One sheet of one stator tooth. Twelve teeth are wound singly, then slid together along the axis into a ring that a frame is shrunk over.

From the motor axis:
- ring 120.1 mm outside, 78 mm bore, stack 51.8 mm long
- rotor with ten poles, up to 3,000 rpm, about 0.9 T at the bore
- coil between radii 42.25 and 52.75 mm, on film 0.25 mm thick that lines the slot
- coil former at each end of the stack, located by a tapered peg, 1.9 mm at its root and 2.5 mm long, on the tooth's middle at radius 53.7 mm

The ring must hold together for handling before the frame goes on, and each stack must stay in one piece while it is wound. Peak torque on the full ring is 25 N m. The need is 144,000 tooth stacks a year, some 21 million sheets.

Ten poles at 3,000 rpm mean 250 Hz, so I take thin, low-loss sheet: M270-35A, 0.35 mm, 148 to a stack. At this number a progressive die that also stacks the sheets is the obvious process.

The tooth is 11 mm wide under a 17.4 mm tip. With 0.9 T at the tip it carries about 0.9 × 17.4 / 11 = 1.4 T, which leaves some room for the coil's own field. The slot floor is flat at 53 mm, so film and wire lie square on it. The yoke is thinnest at the joint, 5.2 mm, slightly less than half the tooth.

A round tongue of 1.2 mm radius sits 0.6 mm past the joint line. That makes it undercut, so neighbours slide together but cannot pull apart. About 1.4 mm of steel remains on either side of its groove.

Three half-sheared tabs, one in the tooth and two in the yoke, lock each sheet to the next. With tabs in every sheet, each stack would lock to the following one as well. So one sheet of every 148, the end one on the side to which the tabs point, has three holes of 2.5 × 1.8 mm in place of the tabs. The die pierces them with punches that it brings in for that sheet only. The neighbour's tabs, 0.2 mm high, grip in these holes and end inside the 0.35 mm sheet. The model builds both: the tabbed sheet as its result, and the pierced one as `end_sheet`. A 2.1 mm hole takes the peg.

The model, in build123d:

```python
"""Stator lamination."""

import math
from build123d import *

SLOTS = 12
STATOR_D = 120
STATOR_BORE = 78
SHRINK_FIT = 0.1  # interference on diameter with the frame's 120 mm bore; 0.03 of it is left with the frame at 80 C
SHEET = 0.35
TOOTH_W, SLOT_BOTTOM, SLOT_R = 11, 53, 0.5
TIP_HALF, TIP_EDGE, TIP_ROOT = 8.7, 39.3, 41.5
TONGUE_AT, TONGUE_R, TONGUE_PAST = 57.4, 1.2, 0.6  # its middle lies so many degrees past the joint, so that it is undercut
PEG_AT = 53.7
PEG_D = 2
STATOR_LOCKS, STATOR_LOCK, LOCK_H, LOCK_FIT = [(47, 0), (56.3, 6), (56.3, -6)], (2.5, 1.8), 0.2, 0.01  # half-sheared interlocks
BASE = (Align.CENTER, Align.CENTER, Align.MIN)


def polar(radius, angle):
    return radius * math.cos(math.radians(angle)), radius * math.sin(math.radians(angle))


def outline(points, plane=Plane.XY):
    """A closed outline through (u, v) or (u, v, corner radius)."""
    with BuildSketch(plane) as sketch:
        Polygon(*[p[:2] for p in points], align=None)
        for radius in {p[2] for p in points if len(p) == 3}:
            rounded = [p[:2] for p in points if p[2:] == (radius,)]
            fillet(sketch.vertices().filter_by(lambda v: any(math.dist((v.X, v.Y), p) < 1e-4 for p in rounded)), radius)
    return sketch.sketch


SECTOR = 180 / SLOTS
LAMINATION_R = (STATOR_D + SHRINK_FIT) / 2


def lamination_profile():
    far = polar(STATOR_D, SECTOR)
    slot = [(STATOR_BORE / 2 - 3, TIP_HALF), (TIP_EDGE, TIP_HALF, 0.3), (TIP_ROOT, TOOTH_W / 2, SLOT_R), (SLOT_BOTTOM, TOOTH_W / 2, SLOT_R), (SLOT_BOTTOM, 20), (STATOR_BORE / 2 - 3, 20)]
    with BuildSketch() as profile:
        Circle(LAMINATION_R)
        Circle(STATOR_BORE / 2, mode=Mode.SUBTRACT)
        add(outline([(0, 0), (far[0], -far[1]), far]), mode=Mode.INTERSECT)
        add(outline(slot), mode=Mode.SUBTRACT)
        add(outline([(p[0], -p[1], *p[2:]) for p in slot]), mode=Mode.SUBTRACT)
        with Locations(polar(TONGUE_AT, TONGUE_PAST + SECTOR)):
            Circle(TONGUE_R)
        with Locations(polar(TONGUE_AT, TONGUE_PAST - SECTOR)):
            Circle(TONGUE_R + 0.02, mode=Mode.SUBTRACT)
        with Locations((PEG_AT, 0)):
            Circle(PEG_D / 2 + 0.05, mode=Mode.SUBTRACT)
    return profile.sketch


profile = lamination_profile()
thickness = SHEET
lock = STATOR_LOCK
places = STATOR_LOCKS

with BuildPart() as sheet:
    extrude(profile, thickness)
    with Locations(*places):
        Box(*lock, LOCK_H, align=BASE, mode=Mode.SUBTRACT)
    with Locations((0, 0, thickness)), Locations(*places):
        Box(lock[0] + LOCK_FIT, lock[1] + LOCK_FIT, LOCK_H, align=BASE)

with BuildPart() as end_sheet:  # one in each stack, on the side to which the tabs point: pierced, so that the next stack stays free
    extrude(profile, thickness)
    with Locations(*places):
        Box(*lock, thickness, align=BASE, mode=Mode.SUBTRACT)

result = sheet.part
```
